- What it does: hangs a lift's platform on its front pivot; one left and one right.
- Datum: the pivot pin's axis, which runs across the trolley.
- Above it is a flat steel plate, 12 thick, with its underside 35 above the axis. The plate runs from 35 ahead of the axis to 41 behind it.
- It holds a turned steel boss, 39.9 in diameter and 41 long, for the pivot's bushes.
- The pin runs outward from the boss into the lift's arm beside it, whose middle is 44 outboard of this piece's.
- Underneath, a folded arm comes up to 43 below the axis.
- Load: 1.5 kN down with the full payload at the front edge, and 0.8 kN up with it at the rear.
- 120 a year, in damp air.

The block only has to hold a boss 35 mm under a plate, and the loads are small. The arm bears on the pin 44 mm outboard of the block's middle, so the outer of the two 3 mm walls, whose middles are 32 mm apart, takes at most 1.5 x (44 + 16) / 32 = 2.8 kN. Round a 40 mm boss that is 2,800 / (40 x 3) = 23 MPa, little for S355. So the geometry picks the stock.

A 60 mm length of S355 hollow section, 70 high and 35 wide, puts the pin exactly at mid-height when its top is welded to the plate. One 40 mm hole through both walls takes the boss, which stands 3 mm proud on each side for its welds. Two walls 35 apart also hold the boss square, which a single lug would not.

The length leaves 10 mm of tube ahead of and behind the hole and stays within the plate. The underside is 35 below the pin, 8 clear of the folded arm. Each piece is sawn and drilled in a jig, with no bending or milling.

CAD program (CadQuery, mm):

```python
"""Pivot block."""

import cadquery as cq

ARM_H = 70
ARM_W = 35
ARM_TIP = 28
LIFTING_WALL = 3
BOSS_D = 40


def box_section(plane, w, h, wall, length):
    """Cold-formed hollow section, EN 10219."""
    outer = cq.Sketch().rect(w, h).vertices().fillet(2 * wall)
    inner = cq.Sketch().rect(w - 2 * wall, h - 2 * wall).vertices().fillet(wall)
    bore = cq.Workplane(plane).placeSketch(inner).extrude(length / 2, both=True)
    return cq.Workplane(plane).placeSketch(outer).extrude(length / 2, both=True).cut(bore)


def make_pivot_block():
    """A stub of arm tube that holds the platform's bushes."""
    stub = box_section("XZ", ARM_W, ARM_H, LIFTING_WALL, 2 * (ARM_TIP + 2))
    return stub.cut(cq.Workplane("YZ").circle(BOSS_D / 2).extrude(ARM_W, both=True))


result = make_pivot_block()
```
